A 28 mm loudspeaker is clamped against a moulded seat in a camera. This part closes the joint between them, so that sound can't leak past the rim and the rim can't buzz.

- Speaker: flat rim from Ø24 to Ø28; inside Ø24 lies the moving cone.
- Seat: flat face with a Ø24.4 sound opening, in a recess of Ø28.2.
- The clamp leaves 1.3 mm between rim and seat, give or take moulding tolerance.
- It must press gently all round without distorting the speaker's basket.
- Dry rooms; 100,000 a year.

The gap is set by hard stops and varies a little from one camera to the next, so the seal must be soft and thicker than the gap. I choose foam 2 mm thick. It is squeezed by 0.7 mm, or 35%, and a few tenths of error still leave it pressed on both faces.

The ring covers the whole flat rim: 28 mm outside, which the recess centres, and 24 mm inside, which keeps it off the cone. That leaves a band 2 mm wide.

With plain edges and one thickness, it is cut from sheet in one stroke of a steel-rule die. There is no front or back to mix up at assembly.

The part in build123d (millimetres):

```python
"""Speaker gasket."""

from functools import cache
from build123d import *

SEAL_T = 2
SPEAKER_D = 28
GASKET_BORE = 24
UP = (Align.CENTER, Align.CENTER, Align.MIN)


def bore(d, z0, z1, mode=Mode.SUBTRACT):
    with Locations((0, 0, min(z0, z1))):
        Cylinder(d / 2, abs(z1 - z0), align=UP, mode=mode)


@cache
def make_speaker_gasket():
    with BuildPart() as gasket:
        Cylinder(SPEAKER_D / 2, SEAL_T, align=UP)
        bore(GASKET_BORE, 0, SEAL_T)
    return gasket.part


result = make_speaker_gasket()
```
